A smaller boom slides out of a camera crane's outer tube. This part closes the tube's mouth and carries the front rollers. The datum is the tube's end face on its centreline.

- Tube: 176 × 224 mm outside, corners bevelled by 50 mm.
- Sliding boom: 128 × 190 mm with 3 mm strips above and below.
- Rollers: 32 mm across, in pairs 36 mm wide over both, 22 mm ahead of the datum and 114 mm above and below centre. Each pair has a stepped eccentric axle, 14 and 10 mm across and 68 mm long, turned to set the play and then locked.
- Four side guide buttons with M12 stems: 28 mm ahead, 57 mm above and below centre.
- Ropes run beside the sliding boom. One ends here on an M6 stud, 71 mm to the side and 33 mm below centre, pulling 1 kN.
- Rope pulley: 98 mm across, inside the tube on the side away from that stud, with its axis at mid-height and 32 mm behind the datum. Its M10 screw passes through this part and the tube's wall.
- Load: 10.6 kN on the lower pair.
- 12 a year.

Rollers, buttons and tube must line up, so one block holds them all. It is milled from 6061 plate from both ends, which suits 12 a year and lets the socket be finished to the extrusion as delivered.

The socket slips 50 mm over the tube with 0.1 mm of play all round and an 11 mm wall; four M6 screws hold it. An 11 mm hole in one side passes the pulley's screw. The block runs 42 mm further forward to house the rollers. Above and below, ears 128 mm wide hold two roller slots of 36.6 mm. The slots are open to the front and outward, and without a guard a finger on a strip can be drawn under the rollers as the boom slides in. So the front face has four M4 threads, 8 mm deep, 50 mm to each side and 115 mm above and below centre, for a 3 mm front plate cut 2 mm clear of the boom and its strips. The plate is a piece of its own and is asked of the boom's designer; the boom must not run without it. Above and below, it is to be bent back 45 mm over the ears, 3 mm off them, to cover the slots from outside too: the rollers stand 1 mm proud of the ears, and could draw a finger in against either end of a slot.

The axle seats are reamed 14 mm on one side and 10 mm on the other. Half of 10.6 kN on the smaller journal, 10 × 15.7 mm, is 34 MPa. An M6 set screw from the front locks each axle.

The opening is 156 mm wide, so the ropes pass. A small lug reaches in to 65 mm from centre, 1 mm clear of the sliding boom, and holds the rope's M6 thread.

CAD program (FreeCAD, mm):

```python
"""Outer collar."""

import math
import FreeCAD as App
import Part
from FreeCAD import Vector

T3 = 3.04
PITCH = {3: 0.5, 4: 0.7, 5: 0.8, 6: 1, 8: 1.25, 10: 1.5, 12: 1.75, 16: 2, 24: 2}  # M24 is fine
CORE = {3: 2.5, 4: 3.3, 5: 4.2, 6: 5, 8: 6.8, 10: 8.5, 12: 10.2, 16: 14, 24: 22}
CLEAR = {3: 3.6, 4: 4.5, 5: 5.5, 6: 6.6, 8: 9, 10: 11, 12: 13.5, 16: 17.5}  # ISO 273
OUTER = dict(size=(176, 224, 50), room=(156, 206, 39), rear=-1420, front=625, strip=-1260)  # width, height, bevel
MIDDLE = dict(size=(128, 190, 26), room=(121, 170, 22), rear=-1170, front=785, strip=-1080)
SECTION_R = 8
ROLLER_D = 32
ROLLER_W = 15
ROLLER_AT = 22
ROLLER_PLAY = 0.03
ROLLER_GAP = 6
ROLLER_JOURNALS = (14, 10)
ROLLER_SLOT = 2 * ROLLER_W + ROLLER_GAP + 0.6
EAR_W = 68
TRUCK_L = 42
COLLAR_SOCKET = 50
COLLAR_WALL = 11
BUTTON_STEM = 12
SIDE_GAP = 14
MOUTH_BUTTON_V = 57
SHEAVE_BACK = 32
ROPE_Y = (OUTER["room"][0] - SIDE_GAP) / 2
RETURN_V = -33
SIDE = OUTER["size"][0] / 2


def spots(points, z=0, way=1):
    return [(Vector(x, y, z), Vector(0, 0, way)) for x, y in points]


def grid(xs, ys):
    return [(x, y) for x in xs for y in ys]


def both(size, about=0):
    return about - size, about + size


def flanks(half, points):
    """Places on the two faces x = -half and x = +half, at each (y, z)."""
    return [(Vector(way * half, y, z), Vector(way, 0, 0)) for way in (-1, 1) for y, z in points]


COLLAR_SCREWS = grid(both(54), [-COLLAR_SOCKET / 2])
MOUTH_BUTTONS = grid(both(MOUTH_BUTTON_V), [ROLLER_AT + 6])
FRONT_PLATE_SCREWS = grid(both(50), both(115))


def outline(*corners):
    """A polygon through corners (x, y, radius)."""
    points = [Vector(x, y, 0) for x, y, radius in corners]
    arcs = []
    for i, (x, y, radius) in enumerate(corners):
        point = points[i]
        back = (points[i - 1] - point).normalize()
        ahead = (points[(i + 1) % len(points)] - point).normalize()
        angle = back.getAngle(ahead) / 2
        reach = radius / math.tan(angle)
        middle = (back + ahead).normalize() * (radius / math.sin(angle) - radius)
        arcs.append((point + back * reach, point + middle, point + ahead * reach))
    edges = []
    for i, arc in enumerate(arcs):
        edges.append(Part.LineSegment(arcs[i - 1][2], arc[0]).toShape())
        edges.append(Part.Arc(*arc).toShape())
    return Part.Face(Part.Wire(edges))


def mirrored(*quarter):
    """An outline that is symmetric about both axes, from the corners of its first quarter."""
    half = [*quarter, *((-x, y, r) for x, y, r in reversed(quarter))]
    return outline(*half, *((x, -y, r) for x, y, r in reversed(half)))


def octagon(size, radius, grow=0):
    w, h, bevel = size[0] / 2 + grow, size[1] / 2 + grow, size[2] + 0.6 * grow
    return mirrored((w, h - bevel, radius), (w - bevel, h, radius))


def bore(d, places, depth):
    return [Part.makeCylinder(d / 2, depth, point, way * -1) for point, way in places]


def blind(d, places, depth):
    """A drilled hole that ends in the drill's point."""
    point = d / 2 / math.tan(math.radians(59))
    tips = [Part.makeCone(d / 2, 0, point, p - way * depth, way * -1) for p, way in places]
    return bore(d, places, depth) + tips


def tap(m, places, depth):
    """A blind thread, with three pitches of core hole under it."""
    return blind(CORE[m], places, depth + 3 * PITCH[m]) + bore(m, places, depth)


def clear(m, places, depth):
    return bore(CLEAR[m], places, depth)


def mouth_roller_v(child):
    return child["size"][1] / 2 + T3 + ROLLER_D / 2 + ROLLER_PLAY


def roller_slots(v, z, depth):
    """The two slots for pairs of rollers whose axes lie at +-v."""
    length = ROLLER_D + 13
    return [Part.makeBox(ROLLER_SLOT, length, depth, Vector(-ROLLER_SLOT / 2, y - length / 2, z)) for y in both(v)]


def axle_locks(v):
    return grid([-(EAR_W + ROLLER_SLOT) / 4], both(v))


def axle_holes(half, v, way):
    """The seats of two eccentric axles, each with a set screw from the end face on the side that way names."""
    holes = []
    for d, hand in zip(ROLLER_JOURNALS, (-1, 1)):
        holes += bore(d, [(Vector(hand * half, y, way * ROLLER_AT), Vector(hand, 0, 0)) for y in both(v)], half)
    return holes + bore(6, spots(axle_locks(v), way * TRUCK_L, way), TRUCK_L - ROLLER_AT)


def collar_outline(parent, child):
    w, h = parent["size"][0] / 2 + COLLAR_WALL, parent["size"][1] / 2 + COLLAR_WALL
    ear = mouth_roller_v(child) + 15
    bevel = parent["size"][2] + 6
    step = mouth_roller_v(child) - 12
    return mirrored((w, h - bevel, 10), (collar_ear(parent, child), step, 8), (collar_ear(parent, child), ear, 6))


def collar_ear(parent, child):
    """Half the width of a collar across its roller axles."""
    return (parent["size"][0] + parent["size"][1]) / 2 + 2 * COLLAR_WALL - parent["size"][2] - 6 - round(mouth_roller_v(child) - 12)


v, half = mouth_roller_v(MIDDLE), SIDE + COLLAR_WALL
w, h, ear = OUTER["room"][0] / 2, v - 14, ROPE_Y - 6

collar = collar_outline(OUTER, MIDDLE).translated(Vector(0, 0, -COLLAR_SOCKET)).extrude(Vector(0, 0, COLLAR_SOCKET + TRUCK_L))
socket = octagon(OUTER["size"], SECTION_R, 0.1).extrude(Vector(0, 0, -COLLAR_SOCKET))
room = outline((w, h - 30, 8), (w - 30, h, 8), (30 - w, h, 8), (-w, h - 30, 8), (-w, 30 - h, 8), (30 - w, -h, 8), (w - 30, -h, 8), (w, 30 - h, 8),
               (w, RETURN_V - 7, 6), (ear, RETURN_V - 7, 3), (ear, RETURN_V + 7, 3), (w, RETURN_V + 7, 6)).extrude(Vector(0, 0, TRUCK_L))

cuts = [socket, room]
cuts += roller_slots(v, 3, TRUCK_L)
cuts += axle_holes(half, v, 1)
cuts += bore(BUTTON_STEM, flanks(half, MOUTH_BUTTONS), half - w)
cuts += clear(6, flanks(half, COLLAR_SCREWS), COLLAR_WALL)
cuts += clear(10, flanks(half, [(0, -SHEAVE_BACK)])[:1], COLLAR_WALL)
cuts += tap(6, spots([(ROPE_Y, RETURN_V)], 0, -1), 18)  # anchors the inner section's return rope
cuts += tap(4, spots(FRONT_PLATE_SCREWS, TRUCK_L), 8)  # for the plate that keeps fingers from the rollers
for tool in cuts:
    collar = collar.cut(tool)

result = collar.removeSplitter()
Part.show(result)
```
